One per drone, 800 a year: the plate from which a camera's roll frame hangs. Origin on the craft's axis, x right, y back, heights from the plate's underside.

Four rubber balls, buttoned into 8 mm holes in sheet of 1.5 to 2 mm, hold it at (±31, ±47). Two 5 mm safety posts pass through at (-19, 43) and (19, -43) and need 2 mm of free play all round.

Below it, a pivot block takes M2 screws at (±4.5, -12.5), and a servo holder, 6 thick, takes M2 at (4, 16.9) and (39, 16.9). The roll axis runs along y at x = 0, 12.5 below. The frame's front plate, y = -20 to -18, has its top edge 1.5 below that axis; it must be stopped at 26.5 degrees either way. Behind it, from y = -2 to 10, a lever and a link to the right swing close under the plate, so keep material there narrow. The servo's disc, 19 across, has its centre at x = 27, 6.5 below the underside; at y = 8.4 to 10.9 it rises 3 above the underside, so the plate must leave room for it. Worst load: 30 N at the pivot.

Besides carrying the pivot, this plate has to be the roll's hard stop, and that sets its outline. I rout it from 2 mm glass-epoxy, the thickest sheet the balls take, and varnish the edges.

At the front the plate has shoulders 28.4 mm either side of the axis. The frame's top edge meets their lower corners at 26.5 degrees: (12.5 cos 26.5 + 1.5) / sin 26.5 = 28.4. Behind the shoulders it narrows to a waist 22 wide, out of the way of lever, link and disc; the wing begins 1.5 behind the disc. The pivot's load bends it most there: the front balls take 19 N at 34.5 mm, which over the section through the screw holes makes about 52 MPa, far below what the sheet bears.

The servo holder has one screw in the waist and one on a wing to the right. The ears round the balls have a 7 mm radius. The safety posts pass through 9 mm holes, which gives their 2 mm of play. Two 18 mm holes lie at (0, ±40).

The model, in FreeCAD:

```python
"""Mount base. Its shoulders stop the roll, its waist clears the link, and a wing carries the roll servo"""

import math
import FreeCAD as App
import Part
from FreeCAD import Vector

M2_CLEAR = 2.2
STANDOFF_AT = (19, 43)  # standoffs above this plate; the safety posts lie under two of the four
SERVO_L = 23
SERVO_W = 12
SERVO_MID = (SERVO_L - SERVO_W) / 2
HORN_FACE = 11.5
MOUNT_Y = -10
ROLL_DROP = 12.5
ROLL_STOP = 26.5
BASE_T = 2
DAMPER_NECK = 8
DAMPER_AT = (31, 47)
DAMPER_RIM = 7
CATCH_D = 5
CATCH_PLAY = 2
BRIDGE_T = 2
BRIDGE_GAP = 16
BRIDGE_TOP = -1.5
STOP_X = (ROLL_DROP * math.cos(math.radians(ROLL_STOP)) - BRIDGE_TOP) / math.sin(math.radians(ROLL_STOP))  # the mount base's shoulders, which the bridge meets
BRIDGE_FRONT, BRIDGE_BACK = MOUNT_Y - BRIDGE_GAP / 2 - BRIDGE_T, MOUNT_Y + BRIDGE_GAP / 2 + BRIDGE_T
HANGER_BOLT = 4.5
REBATE = 5
HANGER_BOLT_Y = MOUNT_Y - REBATE / 2
HOLDER_T = 6
BALL_AT = 4.2
LINK_Y = BRIDGE_BACK + BALL_AT
ROLL_SERVO = (27, LINK_Y + BALL_AT + HORN_FACE)
YOKE_L = 42
YOKE_BOLTS = 35
YOKE_X, YOKE_Y = ROLL_SERVO[0] - SERVO_MID, ROLL_SERVO[1] - HOLDER_T / 2


def corners(x, y):
    return [(x, y), (-x, y), (-x, -y), (x, -y)]


def outline(points):
    """A face of a polygon whose corners are (x, y, radius)."""
    arcs = []
    for i, (x, y, radius) in enumerate(points):
        corner = Vector(x, y, 0)
        before = (Vector(*points[i - 1][:2], 0) - corner).normalize()
        after = (Vector(*points(i + 1)[:2], 0) - corner).normalize() if callable(points) else (Vector(*points[(i + 1) % len(points)][:2], 0) - corner).normalize()
        half = before.getAngle(after) / 2
        reach = radius / math.tan(half)
        middle = corner + (before + after).normalize() * (radius / math.sin(half) - radius)
        arcs.append((corner + before * reach, middle, corner + after * reach))
    edges = []
    for i, arc in enumerate(arcs):
        edges.append(Part.LineSegment(arcs[i - 1][2], arc[0]).toShape())
        edges.append(Part.Arc(*arc).toShape())
    return Part.Face(Part.Wire(edges))


def holes(places, radius):
    return [Part.makeCylinder(radius, BASE_T + 2, Vector(x, y, -1)) for x, y in places]


HANGER_BOLTS = [(side * HANGER_BOLT, HANGER_BOLT_Y) for side in (-1, 1)]
YOKE_SCREWS = [(YOKE_X + side * YOKE_BOLTS / 2, YOKE_Y) for side in (-1, 1)]
CATCHES = corners(*STANDOFF_AT)[1::2]

(x, y), waist, wing = (at + DAMPER_RIM for at in DAMPER_AT), 11, YOKE_X + YOKE_L / 2 + 0.5
shoulder, ear = BRIDGE_FRONT + BRIDGE_T + 3, DAMPER_AT[1] - DAMPER_RIM
base = outline([(-STOP_X, 5 - ear, 5), (-x, -ear, 5), (-x, -y, DAMPER_RIM), (x, -y, DAMPER_RIM), (x, -ear, 5), (STOP_X, 5 - ear, 5), (STOP_X, shoulder, 2), (waist, shoulder, 5),
                (waist, YOKE_Y - 4.5, 3), (wing, YOKE_Y - 4.5, 3), (wing, YOKE_Y + 4.5, 4), (x, 30, 6), (x, y, DAMPER_RIM), (-x, y, DAMPER_RIM), (-x, ear, 5),
                (-waist, 26, 8), (-waist, shoulder, 5), (-STOP_X, shoulder, 2)]).extrude(Vector(0, 0, BASE_T))
base = base.cut(holes([(0, -ear), (0, ear)], 9)
                + holes(corners(*DAMPER_AT), DAMPER_NECK / 2)
                + holes(CATCHES, CATCH_D / 2 + CATCH_PLAY)
                + holes(HANGER_BOLTS + YOKE_SCREWS, M2_CLEAR / 2))

result = base
Part.show(result)
```
